A pool-cleaning robot has a plastic dirt bin, and its rear axle crosses that bin. This part keeps dirt off the axle and limits its swing.

Datum: the axle's centre line, at the middle of the robot.
- The axle is 10 mm thick and swings level, 2.5° each way, about an upright pivot 45 mm to one side. The part stops it at both ends of the swing.
- The pivot is a 4 mm sleeve that comes up from a washer 8 mm below the centre line. Its screw's head, 5.5 mm wide and 2.4 mm high, sits 5 mm above the line. Dirt must not get in round either.
- The part reaches through both side walls, whose outer faces are 216 mm apart. The walls are ABS; the joint is permanent and dirt-tight.
- A filter lies 8.8 mm above the centre line.
- Chlorinated water, 30 °C.
- 20,000 a year.

The axle needs a closed passage of one section from wall to wall, so extruded tube does the job: sawn to 216 mm and drilled in a jig, with no mould and no long core. ABS can be glued to the ABS walls.

The swing sets the width. The far end of the tube is 45 + 108 = 153 mm from the pivot, where 2.5° moves the axle 6.7 mm sideways. With its 5 mm radius that makes 11.7 mm, so the inside is 23.4 mm wide and the tube's own sides are the stops. Inside it is 11.4 mm high, which leaves 0.7 mm above and below the axle. Walls of 1.8 mm bring the outside to 27 x 15 mm, clear of the filter by 1.3 mm and of the washer by 0.5 mm.

The lower hole is 4.1 mm and the upper one 5.7 mm, so the sleeve and the screw's head fill them and keep the dirt out.

CAD program (OpenSCAD, mm):

```openscad
// Axle tunnel. A tube along z from wall to wall, in which the rear axle swings outside the dirt; the pivot's sleeve and screw stop its holes

$fn = 96;

WELL_Y = 108;
PIVOT_Y = 45;
TUNNEL_W = 27;
TUNNEL_H = 15;
TUNNEL_T = 1.8;
TUNNEL_R = 4;
TUNNEL_HOLES = [4.1, 5.7];  // holes for the pivot's sleeve and for its screw's head

eps = 0.01;


module tunnel_section(grown) {
    r = TUNNEL_R + grown;
    offset(r = r)
        square([TUNNEL_W + 2 * grown - 2 * r, TUNNEL_H + 2 * grown - 2 * r], center = true);
}


difference() {
    linear_extrude(2 * WELL_Y, center = true)
        tunnel_section(0);
    linear_extrude(2 * (WELL_Y + eps), center = true)
        tunnel_section(-TUNNEL_T);
    for (i = [0, 1])
        translate([0, 0, -PIVOT_Y])
            rotate([i == 0 ? 90 : -90, 0, 0])
                cylinder(d = TUNNEL_HOLES[i], h = TUNNEL_H);
}
```
